- Closes the side of a robot's wrist, where two toothed belts run dry. Engraving dust must stay out, and the belts must be reachable on site.
- Datum: the wrist's pivot axis, with x toward the arm.
- Pocket to be closed: radius 54 about the datum and radius 42 about x = 247.6, joined by straight sides. A bearing carrier 132 mm across lies flush with the face round the datum.
- Housing's flat face: the same form, with radii 87 and 52.
- M6 threads in that face at (-76, 0), (0, ±76), (105, ±60) and (210, ±51).
- No load but handling. Nothing limits the outside.
- It rides at the arm's far end, so weight counts.
- One per robot, 3,000 a year.

Since the housing's face is flat and everything behind it ends flush or lower, a flat plate on a bead of sealant is enough. It needs no bends or tooling: 5052 sheet is laser cut and painted.

The outline follows the housing 1 mm inside its edge, with radii of 86 and 51 mm. The plate then overlaps the pocket by 9 mm at the narrow end, and the bearing carrier by 20 mm. A slightly shifted plate still does not stand out past the housing.

Seven 6.6 mm holes match the threads. The tightest, at x = 210, keep about 2.5 mm to the plate's edge.

Metal to metal, the plate alone would not keep dust out: its narrow end runs 89 mm past the last pair of screws with nothing to press it down. So it is fitted on a thin bead of silicone flange sealant, which runs round the pocket and the bearing carrier, inside the screws. Once cured, the bead also holds the narrow end. It stays soft enough for a blade to free the cover on site, and is renewed each time the cover comes off.

The sheet is 4 mm thick. At some 50,000 mm² the cover weighs about 0.54 kg; in steel it would be almost three times that, at the end of the arm.

The part in CadQuery (millimetres):

```python
"""Belt cover, fitted on a bead of flange sealant."""

import math
import cadquery as cq

CHEEK_R = 88
BELT_CASE_R = 52
BELT_COVER_T = 4
CROSS_SHAFTS = (163.6, 247.6)


def polar(r, angle, about=(0, 0)):
    return about[0] + r * math.cos(math.radians(angle)), about[1] + r * math.sin(math.radians(angle))


def two_circles(r0, r1, apart, plane):
    """The outline round a circle at the plane's origin and another along its x axis."""
    a = math.degrees(math.acos((r0 - r1) / apart))
    p, q, s, t = polar(r0, a), polar(r0, -a), polar(r1, -a, (apart, 0)), polar(r1, a, (apart, 0))
    return (
        cq.Workplane(plane)
        .moveTo(*p)
        .threePointArc((-r0, 0), q)
        .lineTo(*s)
        .threePointArc((apart + r1, 0), t)
        .close()
    )


BELT_COVER_SCREWS = [(-76, 0), *((x, s * z) for x, z in ((0, 76), (105, 60), (210, 51)) for s in (1, -1))]

result = (
    two_circles(CHEEK_R - 2, BELT_CASE_R - 1, CROSS_SHAFTS[1], "XY")
    .pushPoints(BELT_COVER_SCREWS)
    .circle(6.6 / 2)
    .extrude(BELT_COVER_T)
)
```
